A gearmotor reaches through the wall of a chain case. It is lowered in from above, so the wall has a slot there that is open to the top, and the part of the slot above the shaft has to be closed afterwards. Sizes are from the gearmotor's shaft.

- The slot is 76 mm wide, centred on the shaft; the wall's top edge is 64 mm above it.
- The gearmotor's round nose is 67 mm in diameter.
- M5 threads in the wall lie 70 mm to each side and 40 mm above the shaft.
- A fixed chain guard hangs behind the wall, 5 mm from the face that the cover lies on. When the chains are new, its lower edge is 57 mm above the shaft.
- As the chains wear, the gearmotor is lowered by up to 10 mm. The closure must still fit round the nose.
- It has to come off with the gearmotor in place.
- Need: two a year. No load but a hand leaning on it.

What matters here is that the gearmotor moves and the threads do not. The cover therefore hangs on two vertical slots 5.5 mm wide, with 10 mm of travel. When new, the screws sit at the lower ends of the slots; as the gearmotor sinks, the cover is loosened and slid down with it. After the full 10 mm its top lies 10 mm below the wall's and 3 mm below the edge of the guard, which hangs 5 mm behind; the gap left between them is under 6 mm, too narrow for a finger to pass.

The plate is 170 mm wide and 64 mm high, level with the wall's top when new, and overlaps the opening by 47 mm on each side. A half circle of 76 mm in its lower edge leaves about 4.5 mm round the nose. Since that cut is open below, the cover lifts off upward with the gearmotor in place. Flat 2 mm DC01, laser-cut, is stiff enough over a 76 mm gap.

The model, in CadQuery:

```python
"""Nose cover. The origin is on the gearmotor's shaft; the slots let it follow when the chains are tightened"""

import math
import cadquery as cq

LINK = 15.875
TEETH = 16
ROLLER_D = 133
ROLLER_TOP = 480
SPAN_LINKS = 35
ROLLER_PITCH, ROLLER_Z = SPAN_LINKS * LINK, ROLLER_TOP - ROLLER_D / 2
FEED_ANGLE = 360 / TEETH
FEED_Z = ROLLER_Z - ROLLER_PITCH / 2 * math.tan(math.radians(FEED_ANGLE))
APRON_TOP = 362
NOSE_D = 76
NOSE_COVER_W = 170
NOSE_COVER_T = 2
NOSE_SCREW = (70, 40)
CLEAR = {3: 3.4, 4: 4.5, 5: 5.5, 6: 6.6, 8: 9, 10: 11, 12: 13.5, 16: 17.5}
SIDES = (-1, 1)

cover = (
    cq.Workplane("XY")
    .box(NOSE_COVER_W, round(APRON_TOP - FEED_Z), NOSE_COVER_T, centered=(True, False, False))
    .edges("|Z")
    .fillet(3)
    .moveTo(0, 0)
    .circle(NOSE_D / 2)
    .cutBlind(NOSE_COVER_T)
    .pushPoints([(s * NOSE_SCREW[0], NOSE_SCREW[1] + 5) for s in SIDES])
    .slot2D(10 + CLEAR[5], CLEAR[5], 90)
    .cutBlind(NOSE_COVER_T)
)

result = cover
```
